Each cabinet half is an open-topped U of sheet steel, and it needs something inside its upper edge for the lids to screw down to. Datum: cabinet centre, x lengthwise. The U's inner faces are at x = ±597 and y = 167, with inner corners of R92, and it ends at y = 0.5, which leaves a 1 mm seam to the other half.

The lids lie flush on the shell's top edge. They come with countersunk M5 x 10 screws through 5 mm sheet, at (±50, 152), (±150, 152), (±420, 152) and (±582, 42). A control box lifts out between the two halves, so keep everything within 130 mm of the centre line free from x = 45 to 505. The same piece must serve both halves. That makes 600 a year, used indoors.

One flat U, laser-cut from 5 mm S235, follows the shell's inside all the way round and is welded to it. Three straight strips would use less sheet, but would leave corners to fit and weld.

The band is 28 mm wide. Its inner edge lies at y = 139, which leaves 9 mm beside the control box's space, and puts the screws at 152 almost in the middle of the band. The outer corners are R92 to match the shell and the inner ones R64, so the width stays constant round the bend.

The M5 x 10 screws have 5 mm left below the lid, and the sheet's full thickness is threaded to use all of it. The eight holes are symmetrical about x = 0, so the piece can be turned round for the other half. Each end stops 0.5 mm short of the centre line, level with the shell's edge, so the rims don't hold the two halves apart.

CAD program (OpenSCAD, mm):

```openscad
// Top rim.

$fn = 192;

eps = 0.01;

PLATE_T = 5;
PLATE_M = 5;  // the M5 threads, drawn at their full diameter
CABINET_L = 1200;
CABINET_W = 340;
CABINET_R = 95;
SHELL_T = 3;
RIM_W = 28;
RIM_END = 0.5;  // y of the rim's two ends
RIM_SCREWS = [for (i = [-1, 1], p = [[150, 152], [420, 152], [582, 42]]) [i * p[0], p[1]]];
SEAM_SCREWS = [[-50, 152], [50, 152]];

// The cabinet's whole outline, moved in by inset.
module outline(inset) {
    r = CABINET_R - inset;
    hull()
        for (i = [-1, 1], j = [-1, 1])
            translate([i * (CABINET_L / 2 - CABINET_R), j * (CABINET_W / 2 - CABINET_R)])
                circle(r);
}

module drilled(places, d, depth) {
    for (p = places)
        translate([p[0], p[1], -eps])
            cylinder(d = d, h = depth + 2 * eps);
}

difference() {
    linear_extrude(PLATE_T)
        intersection() {
            difference() {
                outline(SHELL_T);
                outline(SHELL_T + RIM_W);
            }
            translate([-CABINET_L / 2, RIM_END])
                square([CABINET_L, CABINET_W / 2]);
        }
    drilled(concat(RIM_SCREWS, SEAM_SCREWS), PLATE_M, PLATE_T);
}
```
